A finger lever on each hand of a puppet controller works the paw. I need its bracket, with the lever's axis as datum.

The bracket stands on a flat of the hand, 10 mm behind the axis. There is an M3 thread in that flat at the axis's height, and a ledge 5.5 mm below it. The lever is 6 mm wide and swings 20° up and 40° down. Its heels strike 6 mm behind the axis, about 4 mm above and below it, with 53 N.

The lever sits on the shaft of a sensor, which reaches 15.9 mm from its mounting face. The sensor has a bush 6.35 mm across and long, and two locating tabs, 1.6 x 0.7 x 1.4 mm, 6 mm ahead of the axis and 6 mm behind it. A plain bush of the same size supports the shaft's far end. The sensor is inboard on both hands.

On the right hand a rubber band lifts the lever and needs an anchor above the finger. Two a year.

The shaft needs support on both sides of the lever, so this is a fork, milled from a 6061-T6 block. It is 17 mm wide, with a 7 mm slot between two 5 mm cheeks. Both 6.4 mm bores are reamed in line before the slot parts the cheeks, which keeps the bushes true to each other.

Each bush is longer than its cheek is thick, so its end reaches 1.35 mm into the slot, where it can centre the lever. An M3 thread in each cheek takes a set screw that holds the bush.

The slot's floor, 6 mm behind the axis, is the lever's stop. The mounting screw's head sinks 1.8 mm into it, between the places where the heels strike. The fork's flat underside sits on the hand's ledge, so a single screw is enough.

Both cheeks have a hole for the sensor's rear tab, so one fork fits either hand; the front tab passes the cheek's rounded end. A curved horn, 4 mm thick, reaches over the finger with an M2 thread for the band.

CAD program (build123d, mm):

```python
"""Paw fork."""

from collections import namedtuple
from build123d import *

LEFT, RIGHT = SIDES = (-1, 1)
LEAD_IN = 0.3  # chamfer at the mouths of bores and the ends of spigots
POT_TAB_Y = 6
SPINDLE_HOLE = 8
FORK_FLOOR = 6
FORK_BACK = 10
FORK_SEAT, FORK_SEAT_D = 7.8, 6  # sinks the head of the fork's screw
FORK_W, FORK_SLOT, FORK_R = 17, 7, 5.5
HORN_R = 6.5
FINGER_T = 4
LEVER_W = 6
CHEEK_HOLE = 6.4
POT_TAB_HOLE = 1.9
HORN_HOOK = (-2, 16)
UNC4 = 2.85
X, Y, Z = Vector(1, 0, 0), Vector(0, 1, 0), Vector(0, 0, 1)
ON_BASE = (Align.CENTER, Align.CENTER, Align.MIN)
PITCH = {2: 0.4, 2.5: 0.45, UNC4: 0.635, 3: 0.5, 4: 0.7, 5: 0.8}
CLEARANCE = {2: 2.4, 2.5: 2.9, 3: 3.4, 4: 4.5, 5: 5.5}
Drilled = namedtuple("Drilled", "at along d depth tap tap_depth sink ream", defaults=(0, 0, 0, 0))  # depth: to the drill's point
DRILL_POINT = 0.3  # its length, in diameters


def tapped(at, along, size, depth):
    return Drilled(Vector(at), Vector(along).normalized(), 2.3 if size == UNC4 else size - PITCH[size], depth + 3.5 * PITCH[size], size, depth)


def radial(centre, outward, radius, size=3, bore=SPINDLE_HOLE):
    """A set screw's hole, from the surface at that radius into a bore."""
    outward = Vector(outward).normalized()
    return tapped(Vector(centre) + outward * radius, -outward, size, radius - bore / 2 + 3 * PITCH[size])


def through(at, along, size, length, sink=0):
    return Drilled(Vector(at), Vector(along).normalized(), CLEARANCE[size], length + 0.6 * size, sink=sink)


CHEEK_X = (FORK_W + FORK_SLOT) / 4
FORK_HOLES = [
    through(Y * FORK_SEAT, Y, 3, FORK_BACK - FORK_SEAT),
    *(radial(X * (side * CHEEK_X), -Z, FORK_R, bore=CHEEK_HOLE) for side in SIDES),
    *(Drilled(Vector(side * FORK_W / 2, POT_TAB_Y, 0), X * -side, POT_TAB_HOLE, 2.5) for side in SIDES),
]


def hook_hole(hook):
    return tapped((LEVER_W / 2, *hook), -X, 2, LEVER_W + 1)


def turned(profile, plane=Plane.XY, mode=Mode.ADD):
    """Revolves (diameter, height) corners about the plane's normal."""
    with BuildSketch(Plane(plane.origin, plane.x_dir, -plane.y_dir), mode=Mode.PRIVATE) as section:
        Polygon(*[(d / 2, z) for d, z in profile], align=None)
    revolve(section.sketch, Axis(plane.origin, plane.z_dir), mode=mode)


def drill(holes):
    for h in holes:
        wide = h.tap or h.ream or h.d
        mouth = [(h.sink, 0), (wide, (h.sink - wide) / 2)] if h.sink else [(wide, 0)]
        thread = [(h.tap, h.tap_depth), (h.d, h.tap_depth)] if h.tap else []
        profile = [(0, -0.1), (mouth[0][0], -0.1), *mouth, *thread, (h.ream or h.d, h.depth - DRILL_POINT * h.d), (0, h.depth)]
        turned(profile, Plane(h.at, z_dir=h.along), Mode.SUBTRACT)


def reamed(at, along, d, depth):
    """A close hole with a lead-in."""
    mouth = d + 2 * LEAD_IN
    turned([(0, -0.1), (mouth, -0.1), (mouth, 0), (d, LEAD_IN), (d, depth), (0, depth)], Plane(at, z_dir=along), Mode.SUBTRACT)


def block(x, y, z, mode=Mode.ADD):
    """A box between two limits on each axis."""
    with Locations((sum(x) / 2, sum(y) / 2, sum(z) / 2)):
        Box(*(abs(b - a) for a, b in (x, y, z)), mode=mode)


root = FORK_BACK - FINGER_T / 2
with BuildPart() as fork:
    with BuildSketch(Plane.YZ):
        Circle(FORK_R)
        Rectangle(FORK_BACK, 2 * FORK_R, align=(Align.MIN, Align.CENTER))
    extrude(amount=FORK_W / 2, both=True)
    block((-FORK_SLOT / 2, FORK_SLOT / 2), (-FORK_BACK, FORK_FLOOR), (-FORK_BACK, FORK_BACK), Mode.SUBTRACT)
    with BuildSketch(Plane.YZ):  # the horn lies over the finger
        with BuildLine(mode=Mode.PRIVATE):
            bow = FilletPolyline((root, FORK_R - 1), (root, HORN_HOOK[1]), HORN_HOOK, radius=HORN_R)
        SlotArc(bow, FINGER_T)
    extrude(amount=LEVER_W / 2, both=True)
    for side in SIDES:
        reamed(X * (side * FORK_W / 2), X * -side, CHEEK_HOLE, FORK_W / 2)
    with Locations(Plane(Y * FORK_FLOOR, z_dir=Y)):
        Cylinder(FORK_SEAT_D / 2, FORK_SEAT - FORK_FLOOR, align=ON_BASE, mode=Mode.SUBTRACT)
    drill([*FORK_HOLES, hook_hole(HORN_HOOK)])

result = fork.part
```
